In a vacuum gate valve, a bronze slider carries the gate down until its foot lands on a fixed stop in the body's floor. The gate is then in line with the port, and the drive runs on to press it shut. Design that stop. Heights are from the floor's upper face, on the axis of its hole.

- Floor: 3 mm of 304 sheet with a 12.2 mm hole.
- The foot must stop at 10.0 mm. Its flat is 4 mm wide and reaches 5.2 mm to one side of the axis and 8.0 mm to the other.
- A guide plate comes down to 12 mm over the same spot.
- Under the floor there is 3 mm of room.
- Load: about 350 N downward at each closing, for 40,000 closings. If the wheel is forced with something caught behind the gate, up to about 5.8 kN.
- The upper side is in vacuum at 1e-9 mbar and baked at 150 °C. The joint must be leak-tight.
- 800 a year.

The height of this stop decides where the gate stands, so it should not depend on how a welder holds the piece. I turn it from 304 bar with a 15 mm head, 2 mm thick, that bears against the underside of the floor. The shank then stands 10 mm above the floor, within the sheet's tolerance, and the weld goes round it on the vacuum side, where it closes the gap in the hole.

The shank is 12 mm, with a 0.5 mm chamfer at the top. The foot's narrow flat meets it over about 4 × 10.5 = 42 mm². In the forced case that is 5,800/42 = 138 MPa, below the yield of 304 at about 200 MPa.

The head cannot help against a push from above. The seam carries it, over π × 12 = 38 mm, or about 150 N per millimetre when forced. That case, and how far the thin floor gives, are to be tested.

The part in FreeCAD (millimetres):

```python
"""Stop button."""

import FreeCAD as App
import Part
from FreeCAD import Vector

FLANGE_D = 152
PORT_Z = FLANGE_D / 2
BODY_Z = 3
WALL = 3
BUTTON_D = 12
BUTTON_HEAD_D = 15
BUTTON_HEAD_T = 2
SLIDER_FOOT = -60

BUTTON_H = PORT_Z + SLIDER_FOOT - BODY_Z - WALL

# the head lies on the air side
head = Part.makeCylinder(BUTTON_HEAD_D / 2, BUTTON_HEAD_T, Vector(0, 0, -WALL - BUTTON_HEAD_T))

shank = Part.makeCylinder(BUTTON_D / 2, BUTTON_H + WALL, Vector(0, 0, -WALL))
top_edges = [e for e in shank.Edges if abs(e.CenterOfMass.z - BUTTON_H) < 1e-3]
shank = shank.makeChamfer(0.5, top_edges)

result = head.fuse(shank).removeSplitter()
Part.show(result)
```
